A jewellery drawer slides in the base of a watch box, and its bay needs a quiet, low-friction floor.

Take the centre of the plan as datum, with the table at z = 0 and the front towards −y. The bottom board is 3 mm thick, from z = 1 to 4, and its bare front edge at y = −92.5 is in sight when the drawer is out. The bay's side walls are 322 mm apart and its rear wall is at y = 93.5. The drawer's underside runs at z = 4.5. It carries 0.5 kg and is pulled out by hand.

Under the board, the outer cover's 0.5 mm turn-ins reach 20 mm in from the sides (x = ±167.5) and the rear (y = 100), with 45 degree ends. A flat base sheet is glued across everything at z = 0.5. Yearly need: 20,000.

Three jobs meet here: a sliding surface, a finished front edge and a level underside. One piece of 0.5 mm black felt does all three. It is die-cut from the roll and folded round the front of the bottom board.

On top it covers the bay from wall to wall, 322 mm wide, and brings the surface to the drawer's running height at z = 4.5. At the front it wraps the sill with a 1 mm outside radius, so no raw board shows and the drawer doesn't drag over a cut edge.

Underneath, it is trimmed to the outline of the cover's turn-ins, with 45 degree edges at the sides. Felt and turn-ins are equally thick, so the base sheet gets one flat surface to glue to.

The part in CadQuery (millimetres):

```python
"""Bay lining. The drawer runs on it; it wraps the sill, and levels the underside between the turn-ins"""

import cadquery as cq

WIDTH = 335
DEPTH = 200
SKIN = 0.5  # leatherette, velour and base felt
WALL = 6
PANEL = 3
TURN_IN = 20
FOLD = 2 * SKIN  # outer radius of a fold
RIM = WALL + 2 * SKIN  # a wrapped wall
BOTTOM_Z = 2 * SKIN
INSIDE = (WIDTH - 2 * RIM, DEPTH - 2 * RIM)

length = INSIDE[0] + 2 * SKIN
mid_z = BOTTOM_Z + PANEL / 2

# the panel's room, open at the back
panel = (
    cq.Workplane("XY", origin=(0, -INSIDE[1] / 2 + SKIN, mid_z))
    .box(length, INSIDE[1], PANEL, centered=(True, False, True))
    .edges("|X and <Y")
    .fillet(FOLD - SKIN)
)

# the turn-ins' room under the board, open at the front
x, y = WIDTH / 2, DEPTH / 2
underside = (
    cq.Workplane("XY")
    .polyline(
        [
            (x, -y + RIM + FOLD),
            (x - RIM - FOLD, -y + RIM + FOLD),
            (x - TURN_IN, -y + TURN_IN),
            (x - TURN_IN, y - TURN_IN),
            (-x + TURN_IN, y - TURN_IN),
            (-x + TURN_IN, -y + TURN_IN),
            (-x + RIM + FOLD, -y + RIM + FOLD),
            (-x, -y + RIM + FOLD),
            (-x, y),
            (x, y),
        ]
    )
    .close()
    .extrude(BOTTOM_Z)
)

cloth = (
    cq.Workplane("XY", origin=(0, 0, mid_z))
    .box(length, INSIDE[1], PANEL + 2 * SKIN)
    .edges("|X and <Y")
    .fillet(FOLD)
    .cut(panel)
    .cut(underside)
)

result = cloth
```
